When a robot's hoes have swung back from a stone, springs throw their tool bar forward onto two rubber buffers, and this part holds the buffers in the upper frame against 3.2 kN each; 80 are needed a year. From the upper front pivot, x forward and z up, the frame's steel sides have inner faces at y ±92 and offer metal down to z −61, while the buffers, 30 mm across with M8 × 20 studs, point rearward from x 63 at y ±72, z −100. A hitch pin crosses at z −46 with its rear at x 78, the tool bar's own sides move in the same planes as the frame's, below z −86, and the middle hoe's shank stands up to z −74 within 13 mm of the centre.

The buffers hang below the metal that can hold them, so the part is a beam with two legs, cut from one plate and welded between the frame's sides. At 10 mm thick it gives the M8 studs a full thread and stays 5 mm behind the hitch pin.

The beam runs from z −5 to −50, which leaves 24 mm over the hoe's shank. The weld edges go on to −60. Below that the legs step in to y 87, so the tool bar's sides pass with 5 mm to spare.

Each leg widens upward, because the blow bends it about its root: 3.2 kN × 50 mm = 160 N m. There it is 56 mm wide, and 56 × 10² / 6 = 933 mm³ gives about 170 MPa. S355 carries that twice over; S235 would leave little for repeated blows. The inner corners have 12 mm radii.

CAD program (FreeCAD, mm):

```python
"""Buffer bridge. Welded between the frame's sides at the lower hitch pin; its two legs hold the buffers down in front of the tool bar.

Drawn flat: x runs to the left, y up and z forward; the origin lies 63 ahead of the upper front pivot, midway between the frame's sides.
"""

import FreeCAD as App
import Part
from FreeCAD import Vector

SIDES = (-1, 1)  # right and left
FRAME_Y = 92
LINK_L = 100
LOWER_TOP = -86
STOP_BUFFER = (30, 40)
STOP_BUFFER_AT = (72, -LINK_L)
BRIDGE_T = 10
BRIDGE_Z = (-5, -50)
BRIDGE_ROOT = (36, -60)


def plate(thickness, *corners):
    """A plate through corners (u, v) or (u, v, radius)."""
    points = [Vector(corner[0], corner[1], 0) for corner in corners]
    face = Part.Face(Part.makePolygon(points + points[:1]))
    solid = face.extrude(Vector(0, 0, thickness))
    for u, v, radius in (corner for corner in corners if len(corner) > 2):
        middle = Vector(u, v, thickness / 2)
        edges = [e for e in solid.Edges if e.CenterOfMass.distanceToPoint(middle) < 0.001]
        solid = solid.makeFillet(radius, edges)
    return solid


def mirrored_u(half):
    """The corners of an outline that is symmetric about its second axis."""
    return [*half, *[(-u, v, *rest) for u, v, *rest in reversed(half) if u]]


def holes(diameter, depth, *places):
    """Round holes up from the XY plane, as a tool to cut with."""
    return Part.makeCompound([Part.makeCylinder(diameter / 2, depth, Vector(u, v, 0)) for u, v in places])


(y, z), (top, under), (root_y, weld_z), r = STOP_BUFFER_AT, BRIDGE_Z, BRIDGE_ROOT, STOP_BUFFER[0] / 2
bridge = plate(BRIDGE_T, *mirrored_u([(FRAME_Y, top), (FRAME_Y, weld_z), (y + r, LOWER_TOP + 6, 10), (y + r, z - r, 12), (y - r, z - r, 12), (root_y, under, 12)]))
bridge = bridge.cut(holes(8, BRIDGE_T, *[(side * y, z) for side in SIDES]))

result = bridge
Part.show(result)
```
